Where a spin coater's shaft passes up through its catch bowl, a collar has to keep waste liquid from running down the hole. Measured from the top of the bowl's floor, which is 1.2 thick 316 sheet with a 50 hole, the spinning chuck's flange has its underside at 22.8 and is 75 across. The chuck's hub, 20 across, turns inside the collar. A disc 39 across spins below, its rim at −2.7. The bowl is lifted off over the shaft and washed in acetone, so the joint must be tight and easy to wipe. 200 are needed a year.

The collar becomes part of the bowl, so it is 316 with the same 1.2 wall, TIG welded in and polished with it.

Drawing the neck up from the bowl's own sheet would thin it by more than a third on average: the disc inside the flare's outer edge, 47 across, holds about 1,700 mm² of metal, and flare and wall need some 2,700. The mouth would also split: opened from a 10 hole, its edge must stretch to three times its length, far more than 316 bears. So it is turned from hollow bar.

It stands 20 high, which leaves 2.8 under the chuck's flange. The outside is 33 and the bore 30.6, 5.3 clear of the hub all round.

At its foot the wall flares with a 7 radius on the wetted side, then runs flat for 1.5 out to 50. The weld therefore joins two flat edges of equal thickness and can be blended flush, and no sharp corner holds dried resist.

The part in OpenSCAD (millimetres):

```openscad
// Collar.

$fn = 96;

BOWL_T = 1.2;
COLLAR_D = 33;
COLLAR_FOOT_D = 50;
COLLAR_R = 7;
COLLAR_H = 20;

thickness = BOWL_T;

// The collar's outline in r and z, from its foot to its mouth, with the radius between.
function collar_outline(under = 0) =
    let (
        wall = COLLAR_D / 2 - under,
        radius = COLLAR_R + under,
        steps = $fn / 4
    )
    concat(
        [[COLLAR_FOOT_D / 2, -under]],
        [for (i = [0 : steps])
            let (a = 270 - 90 * i / steps)
            [wall + radius + radius * cos(a), -under + radius + radius * sin(a)]],
        [[wall, COLLAR_H]]
    );

function reversed(points) = [for (i = [len(points) - 1 : -1 : 0]) points[i]];

module shell() {
    rotate_extrude()
        polygon(concat(collar_outline(), reversed(collar_outline(thickness))));
}

shell();
```
